- Closes the outer end of a pivot on a palletizing robot, and holds the bearings' outer rings in place.
- Datum: the hub's machined end face, 134 mm across and sunk 2 mm into the hub, with six M6 threads on R57.
- The hub's bore is 90 mm. The outer ring ends 12.75 mm below the face and must be pressed inward without float. For that, the sleeve behind it is ground to suit each hub and its cap, so that rings and sleeve are 0.04 mm longer than their room.
- The bearing's cage stands out beyond that ring, inside an 84 mm circle.
- The shaft's end stands 6.25 mm above the face; a 70 mm nut on it reaches 4.25 mm. The nut's tab washer, 74 mm across, lies 6.8 to 8 mm below the face.
- Grease inside, dust outside, 0 to 40 °C. The hub rocks slowly; the shaft must not touch the cap.
- 150 a year.

One turned piece can be lid, clamp and seal. Aluminium 6061-T6 is enough, since it carries little more than the clamping force.

A 12.75 mm spigot, 89.97 mm across, enters the bore and presses on the outer ring. Its end is bored to 84 mm, so the 3 mm rim, of which the chamfers leave a 2 mm face, touches the ring and not the cage. Above that, a 76 mm room leaves 3 mm round the nut and 1 mm round its washer.

The shaft stands out of the hub, so the middle rises as a 92 mm dome, 15 mm high. Its ceiling lies 9 mm over the face, 2.75 mm clear of the shaft, and is 6 mm thick. The flange round it can stay at 8 mm and is 132 mm wide for the six screws.

An O-ring in a groove on the spigot seals against the bore. It works even if the flange doesn't quite meet the hub when the spigot bears on the ring.

The part in CadQuery (millimetres):

```python
"""Crank cap."""

import cadquery as cq

FIT = 0.03  # what a spigot is smaller than its bore
CLEARANCE = {3: 3.4, 4: 4.5, 5: 5.5, 6: 6.6, 8: 9, 10: 11, 12: 13.5, 16: 17.5, 20: 22}
GROOVE = 1.35
CRANK_HUB_Y = (202, 294)
TAPER = (50, 90, 21.75, 20, 17)  # bearing 30210: bore, outside, width, inner ring, outer ring
PIVOT_RELIEF = 84
PIVOT_STEP = 16
CRANK_SLEEVE = 22.5
NUT_D = 70
CAP_D, CAP_T, CAP_DOME, CAP_BOLTS, CAP_RING = 132, 8, (92, 15), (57, 6, 6), (86, 2.5)
EDGE = 0.5

CRANK_FACE_Y = CRANK_HUB_Y[1] - 2
CRANK_BACKS = (CRANK_HUB_Y[0] + PIVOT_STEP, CRANK_HUB_Y[0] + PIVOT_STEP + 2 * TAPER[2] + CRANK_SLEEVE)  # y of the inner rings' backs
SPIGOT_R = (TAPER[1] - FIT) / 2
CAP_SPIGOT = CRANK_FACE_Y - CRANK_BACKS[1] + TAPER[2] - TAPER[4]  # the spigot holds both outer rings, and the sleeve between them, against the shoulder in the hub's bore
RELIEF_R, POCKET_R = PIVOT_RELIEF / 2, NUT_D / 2 + 3
STEP_Z = 5.5 - CAP_SPIGOT
CAP_PROFILE = [
    (RELIEF_R, -CAP_SPIGOT + EDGE),
    (RELIEF_R + EDGE, -CAP_SPIGOT),
    (SPIGOT_R - EDGE, -CAP_SPIGOT),
    (SPIGOT_R, -CAP_SPIGOT + EDGE),
    (SPIGOT_R, 0),
    (CAP_D / 2 - EDGE, 0),
    (CAP_D / 2, EDGE),
    (CAP_D / 2, CAP_T - EDGE),
    (CAP_D / 2 - EDGE, CAP_T),
    (CAP_DOME[0] / 2 + 4, CAP_T),
    (CAP_DOME[0] / 2, CAP_DOME[1]),
    (0, CAP_DOME[1]),
    (0, CAP_T + 1),
    (POCKET_R, CAP_T + 1),
    (POCKET_R, STEP_Z + EDGE),
    (POCKET_R + EDGE, STEP_Z),
    (RELIEF_R, STEP_Z),
]

cap = cq.Workplane("XZ").polyline(CAP_PROFILE).close().revolve(360, (0, 0), (0, 1))

# groove for the O-ring (bore, cord) that sits round the spigot
groove_width = GROOVE * CAP_RING[1]
collar_groove = (
    cq.Workplane("XY", origin=(0, 0, -3.5 - groove_width / 2))
    .circle(CAP_RING[0] / 2 + 10)
    .circle(CAP_RING[0] / 2)
    .extrude(groove_width)
)
cap = cap.cut(collar_groove)

# the bolt circle straddles the x axis
screws = (
    cq.Workplane("XY", origin=(0, 0, -1))
    .polarArray(CAP_BOLTS[0], 180 / CAP_BOLTS[1], 360, CAP_BOLTS[1])
    .circle(CLEARANCE[CAP_BOLTS[2]] / 2)
    .extrude(CAP_T + 2)
)

result = cap.cut(screws)
```
